We need a door for the left cupboard of a dining-room cabinet, 3,000 a year.

The opening is bounded by a post on the left, a drawer front 402 mm to its right, a plinth below and a worktop 700 mm above the plinth. The door lies within the opening, and its rear face closes against two rubber buffers near the right edge.

It hangs at the left on two bought 35 mm concealed hinges. Their cups are 11.5 mm deep, centred 26.5 mm from the post and 105 and 595 mm above the plinth. Each cup has two 3.5 x 16 screws, 48 mm apart vertically and 6 mm further from the post than the cup's centre. The hinges want 4 mm of gap at the post.

A pull is held from the front by two 3.5 x 16 screws, 118 mm apart and 614 mm above the plinth. Someone may push the open door past its 95-degree stop with 50 N.

The cup governs the thickness: its bore is 12.5 mm deep, so 18 mm MDF leaves 5.5 behind it. The bore's edge is 5 mm from the door's edge.

With 4 mm at the post and 3 mm at the other edges, except 4 at the worktop, the door is 395 x 693 mm. It weighs about 3.7 kg. Hung 490 mm apart, the hinges see only some 13 to 15 N of sideways pull from that weight. The 50 N push is the harder case and needs a test on the cup screws.

Those screws have 2.5 mm pilots about 15 mm deep, which stop short of the front. The pull's pilots enter from the front, centred on the door's width. I round the front edges to 2 mm, since hands and cloths pass over them. The rear edges stay square. The panel is cut and bored on a router.

The part in OpenSCAD (millimetres):

```openscad
/*
Left door, centred on the origin, with its front towards -Y and its top towards +Z.

The places below are the cabinet's: x from its middle, y from its rear, z from the floor.
*/

$fn = 96;
EPS = 0.01;

BOARD = 18;
PLINTH_TOP = 85;
OPENING = 577;  // to the inner edge of the front posts
FITTING_SCREW = [16, 2.5];  // length, pilot
FRONT_Y = -334;  // the door's rear face
FRONT_R = 2;
GAP = 3;
HINGE_GAP = 4;
DRAWER_HALF = 175;
DRAWER_H = 229;
FRONT_Z = PLINTH_TOP + GAP;
DRAWER_PITCH = DRAWER_H + GAP;
FRONT_TOP = FRONT_Z + 2 * DRAWER_PITCH + DRAWER_H;
HINGE_Z = [190, 680];
// 35 mm concealed hinge
CUP_D = 35;
CUP_DEPTH = 11.5;
CUP_MID = 26.5;
CUP_SCREWS = 48;
CUP_OFFSET = 6;
FLANGE_T = 1.2;
PULL_DROP = 89;
PULL_T = 2.5;
EAR_SCREWS = 118;
EAR_SCREW_Z = 7;

function span(half) = [-half, half];

DOOR_LEFT = HINGE_GAP - OPENING;
DOOR_RIGHT = -DRAWER_HALF - GAP;
DOOR_SIZE = [DOOR_RIGHT - DOOR_LEFT, BOARD, FRONT_TOP - FRONT_Z];
DOOR_MID = [(DOOR_LEFT + DOOR_RIGHT) / 2, FRONT_Y - BOARD / 2, (FRONT_Z + FRONT_TOP) / 2];
CUP_SEATS = [for (z = HINGE_Z) [CUP_MID - OPENING, z]];
CUP_HOLES = [for (z = HINGE_Z, dz = span(CUP_SCREWS / 2)) [CUP_MID + CUP_OFFSET - OPENING, z + dz]];
EAR_HOLES = [for (x = span(EAR_SCREWS / 2)) [DOOR_MID.x + x, FRONT_TOP - PULL_DROP + EAR_SCREW_Z]];

// Drills at cabinet [x, z] places, from y towards the front; a negative depth runs to the rear.
module bore(places, y, d, depth) {
    for (p = places)
        translate([p[0], y, p[1]] - DOOR_MID)
            rotate([sign(depth) * 90, 0, 0])
                cylinder(d = d, h = abs(depth));
}

module pilots(places, y, screw, way = 1) {
    bore(places, y, screw[1], way * (screw[0] + 1));
}

// Section of the board, with its two front corners rounded.
module section(width) {
    front = -BOARD / 2 + FRONT_R;
    hull() {
        translate([-width / 2, front])
            square([width, BOARD - FRONT_R]);
        for (x = span(width / 2 - FRONT_R))
            translate([x, front])
                circle(r = FRONT_R);
    }
}

// The front edges are rounded and meet in mitres at the corners.
module board() {
    intersection() {
        linear_extrude(DOOR_SIZE.z + 2 * EPS, center = true)
            section(DOOR_SIZE.x);
        rotate([0, 90, 0])
            linear_extrude(DOOR_SIZE.x + 2 * EPS, center = true)
                section(DOOR_SIZE.z);
    }
}

module door() {
    difference() {
        board();
        bore(CUP_SEATS, FRONT_Y + EPS, CUP_D, CUP_DEPTH + 1 + EPS);
        pilots(CUP_HOLES, FRONT_Y + FLANGE_T + 0.6, FITTING_SCREW);
        pilots(EAR_HOLES, FRONT_Y - BOARD - PULL_T, FITTING_SCREW, way = -1);
    }
}

door();
```
